When a toy pterodactyl opens its beak, this piece hides the hollow skull and carries the swinging tongue. With x toward the beak from the neck's axis, y to the left and z up from the tail tip, the skull's inside is 10.8 mm wide at x 28, 8.8 mm at x 50 and 6.4 mm at x 63, and two ribs at x 50 and 57.5 end at z 114.55 to locate the piece from above. The tongue is 4.4 mm wide and turns on a steel pin 1.5 mm thick and 8 mm long, knurled over the last 1.7 mm at its left end, across the mouth at x 29.5, z 109.3; it weighs next to nothing, though a child may pull it, and the yearly number is 500,000.

Two jobs meet here: a cover that follows the skull, and a bracket for a pin. Moulded ABS does both, and can be cemented to the head.

The cover is a flat plate 1.2 mm thick, from x 25.3 to 63. Its edge follows the skull's inside with 0.05 mm to spare, and its top rests on the two ribs, which set its height while the cement cures.

Two cheeks hang from the plate's rear, about 4.5 mm apart at their roots, so the tongue swings freely between them. Each is 1.8 mm thick there and thins slightly downward for draft. Seen from the side, they are rounded below toward the throat. A finger can reach them there. Two curves that met at the lower front would leave a corner of about 120°, and plain faces would leave square edges. So a single curve runs round each cheek, with no bend tighter than 1 mm in radius, and the edges along both faces are rounded by 0.5 mm.

The pin's holes are 1.46 mm, a light press on the 1.5 mm pin. ABS creeps, and would let a smooth pin work loose in time. So the pin goes in from the left, plain end first, and its knurl bites into the left cheek and holds it without a head or clip. A slide across the mouth cores both holes in line. The rest of the tool parts at the plate.

The model, in CadQuery:

```python
"""Palate."""

import math
import cadquery as cq

DRAFT = 1.2
PLAY, SEAM = 0.2, 0.05
FOLD_PIN_D = 1.5
FOLD_GRIP = 0.04
SKULL_Z = 111.5
SKULL_ROOM = [(12, 118, 4.6), (16, 120.5, 5.1), (22, 123.3, 5.3), (28, 124.7, 5.4), (33, 123.8, 5.4), (37, 122, 5.4), (41, 120.4, 5.3), (50, 120, 4.4), (57, 119.4, 3.8), (63, 117.8, 3.2), (66.5, 116, 2.5)]
PALATE_Z = 113.3
PALATE_T = 1.2
PALATE_X = (25.3, 63)
TONGUE_AT = (29.5, 109.3)
TONGUE_W = 4.4
TONGUE_PIN_L = 8
CHEEK_ROUND = 0.5  # a finger can reach the cheeks' edges
Y, Z = cq.Vector(0, 1, 0), cq.Vector(0, 0, 1)
SIDES = (-1, 1)


def turned(angle, radius=1.0):
    return radius * math.cos(math.radians(angle)), radius * math.sin(math.radians(angle))


def between(rows, steps, k, t):
    """The row at t (0 to 1) from row k to the next, on curves that pass through the rows and never overshoot them."""
    def rate(i):
        i = min(max(i, 0), len(steps) - 1)
        return [(b - a) / steps[i] for a, b in zip(rows[i], rows[i + 1])]

    def slope(i):
        return [2 * p * q / (p + q) if p * q > 0 else 0 for p, q in zip(rate(i - 1), rate(i))]

    return tuple((1 + 2 * t) * (1 - t) ** 2 * a + t * t * (3 - 2 * t) * b + steps[k] * t * (1 - t) * ((1 - t) * p - t * q)
                 for a, b, p, q in zip(rows[k], rows[k + 1], slope(k), slope(k + 1)))


def flow(rows, pitch, placed):
    """More rows, about pitch apart as measured on the first columns."""
    steps = [math.dist(a[:placed], b[:placed]) for a, b in zip(rows, rows[1:])]
    counts = [max(round(step / pitch), 1) for step in steps]
    return [between(rows, steps, k, i / n) for k, n in enumerate(counts) for i in range(n)] + [tuple(rows[-1])]


def oval(centre, a, b, full=2, count=16):
    """A ring of points: half axes a and b. Fullness 2 is an ellipse, 4 nearly square."""
    points = []
    for k in range(count):
        c, s = turned(67.5 + 360 * k / count)
        r = (abs(c) ** full + abs(s) ** full) ** (-1 / full)
        points.append(centre + a * (r * c) + b * (r * s))
    return points


def middle(ring):
    return sum(ring, cq.Vector()) * (1 / len(ring))


def graded(rings):
    """More rings wherever a step is much longer than the next: a loft through uneven steps bulges."""
    rows = [tuple(c for p in ring for c in p.toTuple()) for ring in rings]
    while True:
        steps = [math.dist(a, b) for a, b in zip(rows, rows[1:])]
        long = [k for k, step in enumerate(steps) if step > 2.2 * min(steps[max(k - 1, 0):k + 2])]
        if not long:
            return [[cq.Vector(*row[i:i + 3]) for i in range(0, len(row), 3)] for row in rows]
        rows = [new for k, row in enumerate(rows) for new in ([row, between(rows, steps, k, 0.5)] if k in long else [row])]


def heading(ring, k):
    return (ring[k + 1] - ring[k - 1]) * (2 / 3) - (ring[k + 2] - ring[k - 2]) * (1 / 12)


def hoop(ring):
    """A closed curve through the ring. Its ends meet a hair off tangent, which keeps a loft from twisting in a bend."""
    hair = (ring[0] - middle(ring)) * (1 / 2000)
    edge = cq.Edge.makeSpline(
        [*ring, ring[0]],
        tangents=[heading(ring, 0) - hair, heading(ring, 0) + hair],
        parameters=list(range(len(ring) + 1)),
        scale=False,
    )
    return cq.Wire.assembleEdges([edge])


def skin(rings, start=0, end=0):
    """A solid lofted through rings. start, end: depth of a dome that closes it."""
    def dome(ring, before, depth):
        centre, normal = middle(ring), (ring[0] - ring[len(ring) // 2]).cross(ring[len(ring) // 4] - ring[-len(ring) // 4]).normalized()
        way = normal if normal.dot(centre - middle(before)) > 0 else normal * -1
        wide, wider = (sum((p - middle(r)).Length for p in r) for r in (ring, before))
        narrowing = min(max((wider / wide - 1) * depth / (centre - middle(before)).Length, 0), 0.5)
        return [[centre + (p - centre) * (c * (1 - narrowing * s)) + way * (depth * s) for p in ring] for c, s in map(turned, (18, 34, 48, 60, 70, 78))] if depth else []

    rings = graded([*dome(rings[0], rings[1], start)[::-1], *rings, *dome(rings[-1], rings[-2], end)])
    return cq.Solid.makeLoft([hoop(ring) for ring in rings])


def skull(rows, dome, rear=1.5):
    return skin([oval(cq.Vector(x, 0, SKULL_Z), Y * w, Z * (top - SKULL_Z), full=2.3) for x, top, w in flow(rows, 3, 2)], rear, dome)


def make_palate():
    x, z = TONGUE_AT
    root = PALATE_Z + PALATE_T / 2
    side_view = (
        cq.Workplane("XZ")
        .spline([(26, root + 1), (26.2, 112), (26.7, 109.2), (28, 107), (30.2, 106), (31.9, 107.2), (33.2, 109), (36, 111.6), (40.3, root + 1)])
        .close()
        .extrude(9, both=True)
    )
    cheeks = (  # they hang from the plate and carry the tongue's pin
        cq.Workplane("XY", origin=(0, 0, root))
        .pushPoints([(x, s * (TONGUE_W + TONGUE_PIN_L + PLAY) / 4) for s in SIDES])
        .rect(30, (TONGUE_PIN_L - TONGUE_W) / 2)
        .extrude(-10, taper=DRAFT / 2)
        .intersect(side_view)
        .edges("not >Z")  # all but the roots, which lie in the plate
        .fillet(CHEEK_ROUND)
    )
    plate = (
        cq.Workplane("XY", origin=(PALATE_X[0], 0, PALATE_Z))
        .box(PALATE_X[1] - PALATE_X[0], 18, PALATE_T, centered=(False, True, False))
    )
    pin = cq.Workplane("XZ", origin=(x, 0, z)).circle((FOLD_PIN_D - FOLD_GRIP) / 2).extrude(5, both=True)
    return (
        cq.Workplane(obj=skull([(u, top - SEAM, w - SEAM) for u, top, w in SKULL_ROOM], 2))
        .intersect(plate)
        .union(cheeks)
        .cut(pin)
    )


result = make_palate()
```
